This part joins a landing leg to the drone's frame beam. Take as datum the point where the leg's axis reaches the height of the beam's underside, with x outboard, y toward the aircraft's near end and z up.

- Beam: flat underside from x = -24.4 to -4.4, open to two M6 bolts from above at x = -14.4, y = -38 and +47.
- Leg: tube 28.6 mm outside, 24.6 inside, running down along (0.13, 0.37, -0.92). It starts 18 mm down that axis and has a pilot hole for a 4.2 mm screw on its outboard side at 40 mm.
- A 3 mm sensor lead comes up inside some legs and must get out inboard, under the beam.
- The tank forbids anything inboard of x = -25.

In a hard landing the ground pushes up with 980 N at x = 65, y = 72. Don't count on the braces. It is wet with farm chemicals. We need 40,000 a year of this hand.

The leg leaves the beam at a compound angle, which a casting gives for nothing and a machined block doesn't. I die-cast it in A380 and have it painted, since the copper in that alloy lets farm chemicals pit it when it is bare.

A plate 8.4 mm thick lies under the beam and a barrel runs down the leg's axis to 56 mm. The landing load tries to roll the plate about the beam's outer edge, 69 mm from the load and only 10 mm from the bolts. That is 980 x 69 / 10 = 6.8 kN, or 3.4 kN a bolt. Hence the full 8.4 mm of M6 thread, tapped right through.

The tube enters 38 mm deep and stops on a shoulder. Its bore is cast with draft, 28.7 mm at the shoulder and 29.4 at the mouth, so it is snug where the tube ends. A screw through a 4.6 mm hole keeps the leg from dropping out.

Above the shoulder a 26 mm hole brings up the lead, which leaves by a groove 4.6 mm wide and 3.8 deep in the plate's top.

Without a roof, that hole would also let the weather in: 17 mm of its width lies outboard of the beam, open to rain and spray, and the leg is one end of a bent tube with no drain, so farm chemicals would stand in it and corrode it. Hence the cast roof, 3 mm thick, outboard of x = -6: the hole opens only under the beam. The opening left there is 24 x 6.8 mm, and the lead turns down through it, inboard of the roof. The roof's edge leans with the leg, so that the core still draws out down the bore.

The model, in CadQuery:

```python
"""Leg socket A."""

import math
import cadquery as cq

BEAM_IN = 158
BEAM_OUT = 178
BEAM_LOW = 482
SKID_X, SKID_Z, SKID_CORNER = 247, 22, 395
LEG_LEAN = 8
LEG_RAKE = 21.5
LEG_D = 28.575
CLEAR_L = 4.6
X = cq.Vector(1, 0, 0)
Z = cq.Vector(0, 0, 1)


def sin(a):
    return math.sin(math.radians(a))


def cos(a):
    return math.cos(math.radians(a))


def tan(a):
    return math.tan(math.radians(a))


def spot(place, point):
    return cq.Vector(*(place * cq.Location(point)).toTuple()[0])


def way(place, direction):
    return spot(place, direction) - spot(place, cq.Vector(0, 0, 0))


def span(x0, x1, y0, y1):
    return [(x0, y0), (x1, y0), (x1, y1), (x0, y1)]


def sketch(points, r=0, inset=0):
    """A polygon with corners of radius r, moved in by inset."""
    flat = [cq.Vector(x, y, 0) for x, y in points]
    corners = []
    for k, p in enumerate(flat):
        into, out = (p - flat[k - 1]).normalized(), (flat[(k + 1) % len(flat)] - p).normalized()
        corners.append(p + Z.cross(into + out) * (inset / (1 + into.dot(out))))
    wire = cq.Wire.makePolygon(corners, close=True)
    return wire.fillet2D(r - inset, wire.Vertices()) if r else wire


def loft(*wires):
    return cq.Workplane(obj=cq.Solid.makeLoft(list(wires), True))


def pin(start, end, d, draft=0):
    line = end - start
    if draft:
        solid = cq.Solid.makeCone(d / 2, d / 2 - line.Length * tan(draft), line.Length, start, line)
    else:
        solid = cq.Solid.makeCylinder(d / 2, line.Length, start, line)
    return cq.Workplane(obj=solid)


LEG_BOLTS, LEG_BOLT_X = (174, 259), (BEAM_IN + BEAM_OUT) / 2
HOOP = cq.Location((SKID_X, 0, SKID_Z), (0, 1, 0), -LEG_LEAN)  # the left hoop, a front and a rear leg bent from one tube, lies in its own y and z
LEG_UP = cq.Vector(0, -sin(LEG_RAKE), cos(LEG_RAKE))     # its rear leg
SOCKET_DEEP, SOCKET_L, SOCKET_SCREW, SOCKET_T, GROOVE_DEEP = 18, 56, 40, 8.4, 3.8
ROOF_T, ROOF_EDGE = 3, -6                                # the roof over the lead's hole starts under the beam


def leg_at(z):
    """On the rear leg's axis at a height, in the hoop's frame."""
    return cq.Vector(0, SKID_CORNER, 0) + LEG_UP * ((z - SKID_Z) / cos(LEG_LEAN) / LEG_UP.z)


LEG_HEAD, LEG_DOWN, LEG_OUT = spot(HOOP, leg_at(BEAM_LOW)), way(HOOP, LEG_UP * -1), way(HOOP, X)


def lead_groove():
    """Lets the sensor's lead out under the beam"""
    plan = span(-34, -8, -2.3, 2.3)
    return loft(sketch(plan), sketch(plan, inset=0.3).translate(LEG_DOWN * (-GROOVE_DEEP / LEG_DOWN.z)))


def lead_roof():
    """Keeps rain and spray out of the lead's hole; its edge leans with the leg, so that the core draws out below"""
    plan = span(ROOF_EDGE, 40, -40, 40)
    return loft(*[sketch(plan, inset=along * tan(1)).translate(LEG_DOWN * along) for along in (-20, -ROOF_T / LEG_DOWN.z)])


def socket_casting():
    """About the point where the rear left leg's axis meets the beam's underside."""
    plan = [(x - LEG_HEAD.x, y - LEG_HEAD.y) for x, y in ((BEAM_IN, 164), (180, 164), (204, 196), (204, 236), (180, 270), (BEAM_IN, 270))]
    above = cq.Workplane(origin=(0, 0, -1)).box(100, 100, 50, centered=(True, True, False))
    flange = loft(sketch(plan, 6), sketch(plan, 6, 0.15).translate(LEG_DOWN * (-SOCKET_T / LEG_DOWN.z)))
    return (
        pin(LEG_DOWN * -10, LEG_DOWN * SOCKET_L, 37.6, 1)
        .cut(above)
        .union(flange)
        .cut(pin(LEG_DOWN * SOCKET_DEEP, LEG_DOWN * SOCKET_L, LEG_D + 0.1, -0.55))
        .cut(pin(LEG_DOWN * SOCKET_DEEP, LEG_DOWN * -10, 26, 1).cut(lead_roof()))
        .cut(lead_groove())
    )


def make_leg_socket_a():
    bolts = (
        cq.Workplane(origin=(0, 0, 1))
        .pushPoints([(LEG_BOLT_X - LEG_HEAD.x, y - LEG_HEAD.y) for y in LEG_BOLTS])
        .circle(6 / 2)
        .extrude(-(SOCKET_T + 2))
    )
    screw = LEG_DOWN * SOCKET_SCREW + LEG_OUT * 19
    return socket_casting().cut(bolts).cut(pin(screw, screw - LEG_OUT * 7, CLEAR_L))


result = make_leg_socket_a()
```
